- Closes a wire seal on an energy meter. Pressed in by thumb, once; afterwards nobody may lift it out without cutting the cup.
- Datum: the mouth of the polypropylene cup, depths measured inward.
- Cup bore: 13.4 mm at the mouth, 13.3 mm at 5.3 mm depth. There a ledge opens to a 14 mm groove. Floor at 7.3 mm.
- Two 0.6 mm strands of sealing wire lie on two parallel bars, 6.5 mm deep and 2.8 mm apart. The strands cross the bars at right angles, 3 mm to either side of the middle. The plug must push both 0.5 mm down between the bars.
- The outer face ends level with the mouth, so that there is no edge to pry at.
- Indoors, for years. We need 100,000 a year.

The plug has to snap in once, grip the wire and offer no hold. ABS is stiff enough for the tooth and still lets short legs bend; moulding makes all of it in one shot.

- **Legs:** four, 2.2 mm wide and 1 mm thick, with barbs 13.94 mm across. Each bends in by 0.32 mm to pass the 13.3 mm bore. Over 4 mm that strains it 1.5 x 1 x 0.32 / 4² = 3%, acceptable for a single closing. They end 0.2 mm above the floor, so the barbs can pass the ledge before they spring out.
- **Disc:** 12.9 mm across and 1.3 mm thick, flush with the mouth. The gap round it is about 0.25 mm, and the barbs lie 5.3 mm down.
- **Tooth:** 1.3 mm wide at the disc and 1.1 mm at its end, which leaves the wire about 0.85 mm on each side to bend down between the bars, and 7.4 mm long there, so it reaches both strands. It ends 6.4 mm deep, which kinks them by 0.5 mm.
- **Face:** sunk 0.3 mm over 11 mm, which keeps the gate's mark below the rim.
- **Tongue:** nothing else keys the plug in the round cup. Pressed in crosswise, a plug with a plain tooth still latches flush, but the tooth misses both strands by 2 mm and the wire stays loose. So the middle 4.8 mm of the tooth reaches 0.6 mm further, to 7 mm deep. This tongue drops between the bars and between the strands, 0.3 mm clear of the floor; on a crossed plug it lands on the bars and holds the disc 0.5 mm proud, so the plug can't latch flush.

The model, in build123d:

```python
"""Seal plug. It lies flush in the cup, which has to be cut to get it out.

z = 0 is the top of the cup's two bars (the anvils), 6.5 below its mouth; z points out of the cup.
"""

import math
from build123d import *

ADD, CUT = Mode.ADD, Mode.SUBTRACT
DRAFT = 1
RIB_DRAFT = 0.5
SHUT_OFF = 3
SEAL_BORE = 14
SEAL_DEPTH = 6.5
SEAL_FACE = 1.3
SEAL_LIP, SEAL_LIP_Z, SEAL_PLAY = 0.35, 1.2, 0.2  # the cup's groove catches the plug's four barbs, with room past them
SEAL_ANVIL, SEAL_STRAND, SEAL_KINK = 0.8, 3, 0.5  # the plug's tooth kinks both strands between two anvils
SEAL_WIRE = 0.6


def span(x0, x1, y0, y1, r=0, grow=0, mode=ADD):
    """A rectangle by its edges."""
    size = (abs(x1 - x0) + 2 * grow, abs(y1 - y0) + 2 * grow)
    with Locations(((x0 + x1) / 2, (y0 + y1) / 2)):
        return RectangleRounded(*size, r, mode=mode) if r else Rectangle(*size, mode=mode)


def rise(z0, z1, taper=DRAFT, mode=ADD, sketch=None):
    """Extrudes the sketch from z0 to z1, narrowing by the draft."""
    body = extrude(sketch, amount=abs(z1 - z0), taper=taper, mode=Mode.PRIVATE)
    add(Pos(0, 0, z0) * (body if z1 > z0 else body.mirror(Plane.XY)), mode=mode)


def pad(x0, x1, y0, y1, z0, z1, r=0, taper=DRAFT, mode=ADD):
    """A drafted pad or pocket."""
    with BuildSketch() as plan:
        span(x0, x1, y0, y1, r)
    rise(z0, z1, taper, mode, plan.sketch)


def posts(places, d, z0, z1, taper=RIB_DRAFT, mode=ADD):
    """Drafted round bosses or holes."""
    with BuildSketch() as plan, Locations(*places):
        Circle(d / 2)
    rise(z0, z1, taper, mode, plan.sketch)


barb, leg, under = SEAL_BORE / 2 - 0.03, SEAL_BORE / 2 - SEAL_LIP, SEAL_DEPTH - SEAL_FACE
rim, tip = leg - (under - SEAL_LIP_Z) * math.tan(math.radians(SHUT_OFF)), SEAL_PLAY - SEAL_ANVIL
with BuildPart() as plug:
    with BuildSketch(Plane.XZ):  # four barbed legs
        Polygon((rim - 1, under), (leg - 0.9, tip), (leg - 0.2, tip), (barb, SEAL_LIP_Z - 0.2), (barb, SEAL_LIP_Z),
                (leg, SEAL_LIP_Z), (rim, under), align=None)
    revolve()
    with BuildSketch(), PolarLocations(leg, 4):
        Rectangle(leg, 2.2)
    rise(under, tip, RIB_DRAFT, Mode.INTERSECT)
    posts([(0, 0)], 2 * rim, under, SEAL_DEPTH, 0)
    fillet(plug.edges().sort_by(Axis.Z)[-1], 0.3)
    posts([(0, 0)], 11, SEAL_DEPTH, SEAL_DEPTH - 0.3, 0, CUT)
    pad(-0.65, 0.65, -SEAL_STRAND - 0.8, SEAL_STRAND + 0.8, under, SEAL_WIRE - SEAL_KINK)
    pad(-0.65, 0.65, 0.5 - SEAL_STRAND, SEAL_STRAND - 0.5, under, 0.3 - SEAL_ANVIL)  # the tooth's tongue: on a crossed plug it lands on the anvils

result = plug.part
```
